The nose and tail arms of a spraying drone never fold. Each is a carbon tube, 40 mm outside and 37 mm inside, that needs a rigid root in the deck: a block with a 40 mm bore, 40 mm deep, and an M5 screw from above and one from below, 29 mm behind the block's outer face. The rotor's axis is 490 mm out from that face, where it lifts with up to 215 N. Just outside the block a plastic hood leaves an opening 57 mm wide. Motor leads with a 21 x 10.3 mm plug run through the middle, and the tube must keep its angle about its own axis. Rain and pesticide reach the joint. The yearly need is 240.

Everything here is round and on one axis, so I turn it from 6061 bar, drill it and clear-anodise it.

The inner end is a 39.96 mm spigot, 40 mm long, that fills the block's bore. The lift makes 215 N x 490 mm = 105 N m at its shoulder; with a 24 mm bore for the plug, that is 105,000 / 5,450 = 19 MPa. M5 threads meet the two screws, which hold it in and stop it turning.

The outer end is a sleeve round the tube, bored to 40.1 mm for glue and 50 mm deep. The tube stops on a step 8 mm out from the block. The sleeve is 53 mm thick near the block, which passes the hood and gives 6 mm of thread to two M4 set screws; these enter holes in the tube's wall and keep its angle even if the glue fails. They lie level, where bending stress is least. Beyond 34 mm the sleeve thins to 47 mm to save weight.

The part in CadQuery (millimetres):

```python
"""Arm socket."""

import cadquery as cq

TUBE_D = 40
GLUE_GAP = 0.1
BLOCK_L = 40
CLOCK_X = -29
SPIGOT_D, SPIGOT_BORE = TUBE_D - 0.04, 24
SOCKET_SCREW_X = 22
SOCKET_D, SOCKET_STEP, SOCKET_NOSE_D, SOCKET_L, SOCKET_SEAT = 53, 34, 47, 58, 8


def spigot(x):
    """The end of the socket that lies in the block, with its shoulder at x."""
    return [(SPIGOT_D / 2 - 0.8, x - BLOCK_L), (SPIGOT_D / 2, x - BLOCK_L + 0.8), (SPIGOT_D / 2, x)]


TUBE_SEAT_R = (TUBE_D + GLUE_GAP) / 2
SOCKET_OUTSIDE = spigot(0) + [(SOCKET_D / 2, 0), (SOCKET_D / 2, SOCKET_STEP - 1.5), (SOCKET_D / 2 - 1.5, SOCKET_STEP), (SOCKET_NOSE_D / 2, SOCKET_STEP),
                              (SOCKET_NOSE_D / 2, SOCKET_L - 1), (SOCKET_NOSE_D / 2 - 1, SOCKET_L)]
SOCKET_INSIDE = [(TUBE_SEAT_R + 0.5, SOCKET_L), (TUBE_SEAT_R, SOCKET_L - 0.5), (TUBE_SEAT_R, SOCKET_SEAT), (SPIGOT_BORE / 2, SOCKET_SEAT), (SPIGOT_BORE / 2, -BLOCK_L)]

socket = (
    cq.Workplane("XY")
    .polyline([(x, r) for r, x in SOCKET_OUTSIDE + SOCKET_INSIDE])
    .close()
    .revolve(360, (0, 0, 0), (1, 0, 0))
    .cut(cq.Workplane("XY").moveTo(CLOCK_X, 0).circle(5 / 2).extrude(TUBE_D, both=True))
    .cut(cq.Workplane("XZ").moveTo(SOCKET_SCREW_X, 0).circle(4 / 2).extrude(TUBE_D, both=True))
)

result = socket
```
